Four switch leads leave a furnace shutter upwards through a Ø15 hole in its top plate, guarded by a slit plastic bush, and this part holds the bush in the middle of that hole. The bush snaps into a round Ø9.6 hole in sheet of up to 1.7 mm, behind a barb that stands out by only 0.3, and the top plate has two M3 threads 21.5 apart across its hole, for screws on Ø6.2 spring washers. The furnace's opening above leaves a radius of 15 mm round the centre; the load is a hand's tug on the leads, the clean room allows no paint or zinc, and the yearly need is 120.

A flat disc does this job. I laser cut it from 1.5 mm 304 sheet, which leaves the bush 0.2 of play in its 1.7 grip and needs no coating, only tumbling and passivating.

The outside is Ø28. The spring washers reach 10.75 + 3.1 = 13.85 from the centre, so this diameter just carries them and stays 1 mm inside the free radius.

The Ø9.6 hole is drilled after the laser. The bush holds by a barb of 0.3 a side, and a rough or oversize edge would use that up. The two screw holes are Ø3.4 and stay as the laser leaves them. Between each of them and the bush's hole 4.2 mm of sheet remains.

The model, in FreeCAD:

```python
"""Outlet plate."""

import FreeCAD as App
import Part
from FreeCAD import Vector

CLEAR = {2: 2.4, 3: 3.4, 4: 4.5, 5: 5.5, 6: 6.6, 8: 9}
SHEET = 1.5
OUTLET_PLATE_D = 28
OUTLET_SCREWS = 21.5
OUTLET_BUSH_D = 9.6

plate = Part.makeCylinder(OUTLET_PLATE_D / 2, SHEET)
plate = plate.cut(Part.makeCylinder(OUTLET_BUSH_D / 2, SHEET))
for x in (-OUTLET_SCREWS / 2, OUTLET_SCREWS / 2):
    plate = plate.cut(Part.makeCylinder(CLEAR[3] / 2, SHEET, Vector(x, 0, 0)))

result = plate
Part.show(result)
```
